A valve actuator can be cranked by hand: pushing the handwheel in by 11 mm couples this shaft to the motor's worm. Released, it must stand clear while the worm spins. Distances run outward from the worm's end face, with the shaft released.

- Worm: 20 mm end with a 6 × 35 mm cross pin at −6 mm.
- Return spring's plate: 38.8 mm bore, outer face at 15 mm; it pushes the shaft outward with up to 50 N.
- Thrust washer: inner face at 19 mm, 37 mm across.
- Housing bore: 20 mm, from 22 to 66 mm, with an O-ring at 63 mm that must keep the grease in.
- Lock pin: 5 mm tip at 47 mm, reaching to 7.2 mm from the axis; it holds both positions.
- Handwheel: 14 mm bore, 29 mm long, from 83 mm, driven only by a 4 mm shear pin at 89 mm.
- Load: 14 N m, as 159 N at a grip 92 mm beyond the shear pin.
- The outer end may be flooded. 400 a year.

The inner end is a bell with two crossed slots, so the cross pin finds a way in every quarter turn. The slots are 7 mm wide for the 6 mm pin. Pushed in, the bell's floor meets the worm's end after 11 mm, before the slots' floors reach the pin. Released, its mouth stands 1 mm clear of the worm.

A 48 mm collar takes the spring plate on one side and the thrust washer on the other.

Two grooves, 11 mm apart, take the lock pin. Both stay inboard of the O-ring in either position, so they never cut it or carry grease out.

The handwheel's seat is 29.2 mm long for a 29 mm hub. An end screw therefore can't clamp the wheel, and all torque passes through the shear pin.

The shaft is weakest at that pin's hole: 159 N × 92 mm / 136 mm³ = 108 MPa in bending. The torque adds 14,000 N mm / 400 mm³ = 35 MPa of shear, which makes √(108² + 3 × 35²) = 124 MPa in all. 420 stainless carries this even unhardened, but resists the wet well only when hardened. So the shaft must be hardened after turning, tempered at about 300 °C, and ground where it runs in the housing and the O-ring.

The model, in build123d:

```python
"""Hand shaft. Origin: the mouth of its bell, whose slots catch the worm's cross pin.

z runs outward; released, z = 0 lies 1 mm beyond the worm's end face.
WORM_TAIL, RETURN_FROM and the names in _X count from a point 158 mm inboard of that face.
"""

from build123d import *

WORM_TAIL = 158
HAND_SHAFT_D, BELL_X, BELL_L, PUSH = 20, 159, 18, 11
BELL_BORE, BELL_SLOT, BELL_SLOT_DEPTH, BELL_SLOTS = 21, 7, 9, (45, 135)
RETURN_FROM = 134
RETURN_L = 36
SPRING_PLATE_T = 5
SPRING_SINK = 2
BELL_R = 19
BELL_COLLAR_R = 24
SPRING_PLATE_X = RETURN_FROM + RETURN_L - SPRING_SINK
LOCK_X = 205
HUB_X, HUB_L, HUB_BORE, HUB_PLAY = 241, 29, 14, 0.2
SHEAR_PIN = (4, 34)
SHEAR_Z = 6  # from the hub's back
HAND_SHAFT_L = HUB_X + HUB_L + HUB_PLAY - BELL_X
PITCH = {2: 0.4, 2.5: 0.45, 3: 0.5, 4: 0.7, 5: 0.8, 6: 1, 8: 1.25, 10: 1.5, 12: 1.75, 20: 2.5}  # ISO 261
ACROSS = {"X": Plane.YZ, "Y": Plane.ZX, "Z": Plane.XY}  # places across an axis are (y, z), (z, x), (x, y)
THROUGH = {"X": Plane.XY, "Y": Plane.YZ, "Z": Plane.ZX}  # half sections are (along, radius)


def seat(way, level, at=(0, 0), turn=0):
    """A place on the face that lies at level on an axis and looks that way."""
    return ACROSS[way[1]].location * Location((*at, level), (180 * (way[0] == "-"), 0, turn))


HAND_SHAFT_TAP = 6, 12, [seat("+Z", HAND_SHAFT_L)]
SHAFT_CROSS_HOLE = SHEAR_PIN[0], HUB_BORE, [seat("+Y", HUB_BORE / 2, (HUB_X + SHEAR_Z - BELL_X, 0))]


def outline(points):
    """A closed sketch; a third number rounds that corner."""
    with BuildSketch() as sketch:
        Polygon(*[point[:2] for point in points], align=None)
        for u, v, r in (point for point in points if len(point) == 3):
            fillet(sketch.vertices().sort_by_distance((u, v, 0))[0], r)
    return sketch.sketch


def turned(points, axis="Z", at=(0, 0), mode=Mode.ADD):
    """Revolves a half section of (along, radius) points."""
    centre = ACROSS[axis].from_local_coords(at)
    revolve(Pos(centre) * (THROUGH[axis] * outline(points)), Axis(centre, ACROSS[axis].z_dir), mode=mode)


def slab(sketch, start, end, axis="Z", mode=Mode.ADD, taper=0):
    """Extrudes a sketch along an axis from one level to another."""
    extrude(ACROSS[axis].offset(start) * sketch, abs(end - start), dir=ACROSS[axis].z_dir * (1 if end > start else -1), taper=taper, mode=mode)


def discs(d, places=((0, 0),)):
    with BuildSketch() as sketch:
        with Locations(*places):
            Circle(d / 2)
    return sketch.sketch


def panel(w, h, r=0, places=((0, 0),), turn=0):
    with BuildSketch() as sketch:
        with Locations(*places):
            RectangleRounded(w, h, r, rotation=turn) if r else Rectangle(w, h, rotation=turn)
    return sketch.sketch


def bore(d, start, end, axis="Z", places=((0, 0),)):
    slab(discs(d, places), start, end, axis, Mode.SUBTRACT)


def sink(points, places):
    """Takes a turned tool's shape out at each place."""
    with BuildPart() as tool:
        turned(points)
    add([place * tool.part for place in places], mode=Mode.SUBTRACT)


def pierce(d, depth, places):
    """Holes through a wall of that depth, or with a flat floor."""
    sink([(0, 0), (0, d / 2), (-depth, d / 2), (-depth, 0)], places)


def tap(d, depth, places):
    """Blind coarse threads, drilled three pitches deeper."""
    core, floor = (d - PITCH[d]) / 2, -depth - 3 * PITCH[d]
    sink([(0, 0), (0, d / 2), (-depth, d / 2), (-depth, core), (floor, core), (floor - 0.6 * core, 0)], places)


def groove(inner, outer, start, end, axis="Z", at=(0, 0)):
    turned([(start, inner / 2), (end, inner / 2), (end, outer / 2), (start, outer / 2)], axis, at, Mode.SUBTRACT)


r, fit, hub, end = HAND_SHAFT_D / 2 - 0.03, HUB_BORE / 2 - 0.04, HUB_X - BELL_X, HAND_SHAFT_L
collar = SPRING_PLATE_X + SPRING_PLATE_T - BELL_X
with BuildPart() as shaft:
    turned([(0, 0), (0, BELL_R - 1), (1, BELL_R), (collar, BELL_R), (collar, BELL_COLLAR_R), (BELL_L, BELL_COLLAR_R), (BELL_L, r),
            (hub - 2, r), (hub, r - 0.7), (hub, fit), (end - 0.5, fit), (end, fit - 0.5), (end, 0)])
    bore(BELL_BORE, 0, WORM_TAIL + PUSH - BELL_X)
    for turn in BELL_SLOTS:
        slab(panel(2 * BELL_COLLAR_R, BELL_SLOT, turn=turn), 0, BELL_SLOT_DEPTH, mode=Mode.SUBTRACT)
    for z in (LOCK_X - BELL_X, LOCK_X + PUSH - BELL_X):  # the lock pin's grooves: motor, hand
        groove(14, HAND_SHAFT_D, z - 2.7, z + 2.7)
    pierce(*SHAFT_CROSS_HOLE)
    tap(*HAND_SHAFT_TAP)

result = shaft.part
```
